Each wheel of our small tracked robot is a pair of identical discs joined by three spacers. Design the disc.

- Rolling radius: 18 mm, set by the axle's height above the track.
- Spacers: 15 mm long, M3 thread at each end, hexagon 4.7 mm, on an 8.3 mm radius, 120° apart.
- Bearing, one a disc: 7 mm outside, 2.5 mm wide in all, including a flange of 8.2 x 0.6 mm that lies on the disc's outer face. It must not stand out on the inner face.
- Track: its guide horns take up 7.1 mm to each side of the middle, and its tooth windows start at 8.7 mm. The rim must find support between them.

A road wheel carries up to 19 N. The idler is the same wheel, and the track pulls it with up to 100 N when the motor stalls. Dry use, some dust. Weight counts. We need 20,000 discs a year.

At 20,000 a year a progressive die is justified, so the disc is a flat blanking with every opening pierced. Only the bearing seat needs more accuracy and is reamed afterwards.

The bearing is 1.9 mm long behind its flange, so 1.9 mm sheet makes it flush inside. The seat is 6.99 mm for a light press fit, with a 0.25 mm countersink to start the ring.

With 15 mm spacers the rim begins 7.5 mm from the track's middle. It clears the horns by 0.4 mm and rests on the 1.2 mm of track before the windows.

Three curved windows, 5 mm wide, sit between the 3.4 mm screw holes. They remove about a fifth of the area and leave a 4 mm rim. The idler's 100 N puts 50 N on each disc. Even if all of it pressed on the rim at the middle of a window, a 20 mm span of 4 x 1.9 mm, the stress would be about 50 MPa. 5052-H32, which blanks cleanly and anodises well, yields at about 160 MPa and is strong enough.

The part in build123d (millimetres):

```python
"""Wheel disc. Its inner face, 7.5 mm from the track's middle, is at z = 0; the bearing's flange lies on top."""

from build123d import *

SHEET = 1.9  # the bearing's length behind its flange
CLEAR_M3 = 3.4
WHEEL_D = 36
WHEEL_WINDOW_R, WHEEL_WINDOW_W, WHEEL_WINDOW_ARC = 11.5, 5, 52
WHEEL_BOLT_R = 8.3
BEARING_D = 7
BEARING_SEAT, SEAT_LEAD_IN = BEARING_D - 0.01, 0.25  # light press fit; the flange and the axle keep the ring in
BASE = (Align.CENTER, Align.CENTER, Align.MIN)


def wheel_windows():
    with BuildSketch() as plan:
        for middle in (60, 180, 300):
            with BuildLine(mode=Mode.PRIVATE) as way:
                CenterArc((0, 0), WHEEL_WINDOW_R, middle - WHEEL_WINDOW_ARC / 2, WHEEL_WINDOW_ARC)
            SlotArc(way.edge(), WHEEL_WINDOW_W)
    return plan.sketch


with BuildPart() as disc:
    Cylinder(WHEEL_D / 2, SHEET, align=BASE)
    extrude(wheel_windows(), SHEET, dir=(0, 0, 1), mode=Mode.SUBTRACT)
    with Locations((0, 0, SHEET)):
        CounterSinkHole(BEARING_SEAT / 2, BEARING_SEAT / 2 + SEAT_LEAD_IN, counter_sink_angle=90)
    with PolarLocations(WHEEL_BOLT_R, 3):
        Hole(CLEAR_M3 / 2)

result = disc.part
```
